Three of these couple a pair of handle plates to a hub inside crimping pliers. Distances are from the hub's middle plane.

- The hub has 5 mm reamed holes and is 12.3 mm long.
- A 1.9 mm plate lies on each side, with 5.1 mm holes and outer faces at 8.05 mm.
- Worst load: 1.12 kN across the pin, shared by the two joints between hub and plates.
- It goes in from the front by hand and must come out again for service.
- At the back a DIN 6799 size 4 clip holds it: 0.7 mm thick, for a 4 mm groove. The clip's outer face must lie at 9.0 mm, where a rotating drum rests.
- Behind the clips, the ends of two of the three pins index that drum, each by entering a notch 5.2 mm wide and 3 mm deep.
- Indoor use with oily hands.
- 6,000 a year.

Hand assembly and a clip ask for a plain headed pin, turned from 42CrMo4 and blackened. The shank is 4.97 mm, which gives 0.03 mm of play in the hub. Each joint carries 560 N on 19.4 mm², or 29 MPa, so the holes set the diameter and strength does not.

The flat head is 7.5 mm across and 1.3 mm high, and covers the plate's hole with a 1.2 mm rim.

The clip groove starts 8.3 mm from the middle plane. That leaves 0.25 mm beyond the plate for scatter in the stack and puts the clip's outer face at 9.0 mm. The groove is 0.75 mm wide for the 0.7 mm clip.

The shank then runs on to 11.45 mm, so 2.45 mm enters the drum's 3 mm notch and the drum still rests on the clip. A 0.3 mm chamfer on the end leads it through the plates and into the notch.

The part in CadQuery (millimetres):

```python
"""Carrier pin."""

import cadquery as cq

PLATE, GAP = 1.9, 8.2
OUTER = GAP / 2 + PLATE
CHEEK_IN = OUTER + 0.15
CHEEK_OUT = CHEEK_IN + PLATE
LEAD_IN = 0.3
BOLT_D = 4.97
BOLT_HEAD = 7.5
BOLT_HEAD_H = 1.3
CLIP_BORE = 4
CLIP_GROOVE = 0.75
TAIL = 3.4
CLIP_Z = -CHEEK_OUT - 0.25  # with room for the plates' scatter


def turned(*profile):
    """A solid of revolution about z, from points (diameter, z)."""
    return (
        cq.Workplane("XZ")
        .polyline([(d / 2, z) for d, z in profile])
        .close()
        .revolve(360, (0, 0), (0, 1))
    )


BOLT_TOP = CHEEK_OUT + BOLT_HEAD_H
BOLT_CROWN = [(BOLT_HEAD - 0.4, BOLT_TOP), (BOLT_HEAD, BOLT_TOP - 0.2)]


def bolt_shank(end):
    """From the tail's end up to the head."""
    return [(BOLT_D - 2 * LEAD_IN, end), (BOLT_D, end + LEAD_IN), (BOLT_D, CHEEK_OUT), (BOLT_HEAD, CHEEK_OUT)]


end = -CHEEK_OUT - TAIL

# clip groove
groove = (
    cq.Workplane("XY", origin=(0, 0, CLIP_Z))
    .circle(BOLT_D)
    .circle(CLIP_BORE / 2)
    .extrude(-CLIP_GROOVE)
)

pin = turned((0, end), *bolt_shank(end), *BOLT_CROWN[::-1], (0, BOLT_TOP)).cut(groove)

result = pin
```
